- Links a locking plate, a return spring and a turning shaft in a breaker interlock.
- Datum: the shaft's axis, seen from the front. The shaft is 16 mm square, with its sides upright at rest.
- A 6 mm pin on the plate moves straight down 14 mm, along a line 22 mm right of the axis, from 7 mm above it to 7 mm below. The shaft must turn with it.
- The spring, 12 mm outside, is anchored 93 mm right and 7 mm below. Its eye lies round an M5 screw, which is tapped into this part and locked with a nut; the spring's centre line runs 11 mm behind the part's rear face. It pulls 22 to 29 N, must lift the pin, and must clear the shaft's corners.
- A sliding bar passes 27 mm below the axis; a tube passes 23 mm above.
- Up to 80 N on the pin while the breaker holds the shaft still.
- Dusty, indoors; 1,000 a year.

The pin's path is centred on the axis, so the arm should swing equally up and down: atan(7 / 22) = 17.7 degrees each way. I set both arms 17.7 degrees off the square hole. The shaft then stands upright at rest and turns 35 degrees in all.

Because the pin moves in a straight line, its distance from the axis changes from 23.1 to 22 mm and back. A slot 10 mm long and 6.2 mm wide allows for that.

The hole for the spring's screw, tapped M5, is 20.5 mm from the axis. The screw holds the spring behind the plate, clear of the boss. The spring's coils then pass just outside the 11.3 mm sweep of the shaft's corners, and the arm's tip, at 25.5 mm, still clears the bar below.

A flat 5 mm S235 plate, laser cut, is enough for 80 N x 23 mm = 1.8 N m, and it welds to the shaft. The boss is 32 mm across, which leaves 4.5 mm beyond the square's corners.

The part in build123d (millimetres):

```python
"""Front lever."""

from math import atan, degrees
from build123d import *

PLATE = 5
CLOSE_PLAY = 0.2
LOCK_TRAVEL = 14
DOWEL_D = 6
SHAFT_W = 16
LEVER_ARM = 22
LEVER_BOSS = 32
LEVER_W = 15
SPRING_ARM = 20.5
SPRING_ARM_W = 10
LEVER_TILT = degrees(atan(LOCK_TRAVEL / 2 / LEVER_ARM))
HOOK_AT = Vector(0, -SPRING_ARM).rotate(Axis.Z, LEVER_TILT)


def holes(d, *places):
    with Locations(*places):
        Circle(d / 2, mode=Mode.SUBTRACT)


def slots(length, width, *places, rotation=0):
    with Locations(*places):
        SlotOverall(length, width, rotation=rotation, mode=Mode.SUBTRACT)


with BuildPart() as lever:
    with BuildSketch():
        Circle(LEVER_BOSS / 2)
        with Locations(Rot(0, 0, LEVER_TILT)):
            SlotCenterPoint((LEVER_ARM / 2 + 1, 0), (0, 0), LEVER_W)
            SlotCenterPoint((0, -SPRING_ARM / 2), (0, 0), SPRING_ARM_W)
            slots(DOWEL_D + 4, DOWEL_D + CLOSE_PLAY, (LEVER_ARM, 0))
        Rectangle(SHAFT_W + CLOSE_PLAY, SHAFT_W + CLOSE_PLAY, mode=Mode.SUBTRACT)
        holes(5, HOOK_AT)  # M5 thread, drawn at its outside diameter: drill 4.2 and tap
    extrude(amount=PLATE)

result = lever.part
```
